We need walls round the knives at a granulator's die, to catch the pellets and keep hands out. Distances run from the back of the chamber's end frame toward the extruder; heights are from the die's axis.

- End frame on the knife side, lid at +287 and chute at -260, all 450 mm wide.
- Die adapter: 180 mm across, up to 200 °C. It joins the die at 203 mm, and its heater begins at 216. The die comes off toward the frame, chamber in place.
- Four 40 mm stays run to the frame, 135 mm each side, 130 above and below.
- A 38 mm air pipe enters the rear side at 143 mm, +240.

No pellet, 3 mm thick and at least 2 long, may escape. An 18 kg blower hangs from the chute, 12 kg of blower and duct on the rear side. 120 a year.

Frame, lid and chute close three sides, so three walls remain. They are one piece of 3 mm S235, laser-cut and folded twice: a back 450 mm wide and two sides 208 mm deep. With sides less than half the back's width, the first is not in the way of the second fold. The 3 mm sheet also gives the chute and the two blowers something firm to hang on.

The back wall stands 205 to 208 mm from the frame. There it surrounds the adapter, 8 mm clear of the heater and just behind the die's joint, so the die comes out forward and the box stays.

Its 181.5 mm hole leaves 0.75 mm round the adapter. No pellet fits through that. The adapter grows by 180 x 12e-6 x 180 = 0.4 mm in diameter when hot and still does not touch.

The stays have 41 mm holes and the air pipe one of 38.1.

The model, in build123d:

```python
"""Cutter box. x runs from the extruder toward the knives, with the back of the end frame at x = 2298; z is the height from the floor, with the die's axis at z = 510 and y = 0; the rear side is at +y."""

import math
from build123d import *

X, Y, Z = Vector(1, 0, 0), Vector(0, 1, 0), Vector(0, 0, 1)
CUT = Mode.SUBTRACT


def both(half, centre=0):
    return (centre - half, centre + half)


def grid(us, vs):
    return [(u, v) for u in us for v in vs]


AXIS_Z = 510
DIE_D = 180
BOX_X, BOX_HALF, BOX_Z, BOX_T = (2090, 2310), 225, (250, 797), 3
CUTTER_FRAME_X = (2298, BOX_X[1])
STAYS = grid(both(135), both(130, AXIS_Z))
STAY_D = 40
DUCT_PORT = (2155, 750)
QUENCH_D = 38


def outline(points):
    """A face through (u, v) or (u, v, corner radius)."""
    corners = []
    for k, point in enumerate(points):
        here, before, after = (Vector(*p[:2]) for p in (point, points[k - 1], points[(k + 1) % len(points)]))
        if len(point) < 3 or not point[2]:
            corners.append((here, None, here))
            continue
        a, b = (before - here).normalized(), (after - here).normalized()
        half = math.acos(a.dot(b)) / 2
        reach = point[2] / math.tan(half)
        corners.append((here + a * reach, here + (a + b).normalized() * (point[2] / math.sin(half) - point[2]), here + b * reach))
    edges = []
    for (start, crown, end), following in zip(corners, corners[1:] + corners[:1]):
        if crown is not None:
            edges.append(Edge.make_three_point_arc(start, crown, end))
        if (following[0] - end).length > 1e-6:
            edges.append(Edge.make_line(end, following[0]))
    return Face(Wire(edges))


def disc(d, at=(0, 0)):
    return Face(Wire.make_circle(d / 2, Plane(origin=(*at, 0))))


def folded(points, t, r=None):
    """The section of a folded sheet: the points follow one face, the metal lies to their left; r, or a point's third number, is the inside radius."""
    spots = [Vector(*p[:2]) for p in points]
    ways = [(b - a).normalized() for a, b in zip(spots, spots[1:])]
    face, back = [], []
    for k, spot in enumerate(spots):
        come, go = ways[max(k - 1, 0)], ways[min(k, len(ways) - 1)]
        shifted = spot + Z.cross(come + go) * (t / (1 + come.dot(go)))
        inside = points[k][2] if len(points[k]) > 2 else r or t
        radii = (0, 0) if k in (0, len(ways)) else (inside + t, inside) if come.cross(go).Z > 0 else (inside, inside + t)
        face.append((spot.X, spot.Y, radii[0]))
        back.append((shifted.X, shifted.Y, radii[1]))
    return outline(face + back[::-1])


def prism(axis, sketches, span, mode=Mode.ADD):
    """Extrudes along an axis. Sketches lie in (y, z) for "X", (x, z) for "Y" and (x, y) for "Z"; a Plane serves as an axis too."""
    plane, way = (axis, axis.z_dir) if isinstance(axis, Plane) else {"X": (Plane.YZ, X), "Y": (Plane.XZ, Y), "Z": (Plane.XY, Z)}[axis]
    place = Location(way * span[0]) * plane.location
    sketches = sketches if isinstance(sketches, list) else [sketches]
    extrude([sketch.moved(place) for sketch in sketches], amount=span[1] - span[0], dir=way, mode=mode)


def boss(axis, d, span, spots=((0, 0),), mode=Mode.ADD):
    prism(axis, [disc(d, spot) for spot in spots], span, mode)


def drill(axis, d, span, spots=((0, 0),)):
    boss(axis, d, span, spots, CUT)


with BuildPart() as part:
    prism("Z", folded([(CUTTER_FRAME_X[0], BOX_HALF), (BOX_X[0], BOX_HALF), (BOX_X[0], -BOX_HALF), (CUTTER_FRAME_X[0], -BOX_HALF)], BOX_T), BOX_Z)
    drill("X", DIE_D + 1.5, both(4, BOX_X[0]), [(0, AXIS_Z)])  # close, so that no pellet gets out
    drill("X", STAY_D + 1, both(4, BOX_X[0]), STAYS)
    drill("Y", QUENCH_D + 0.1, both(4, BOX_HALF), [DUCT_PORT])

result = part.part
```
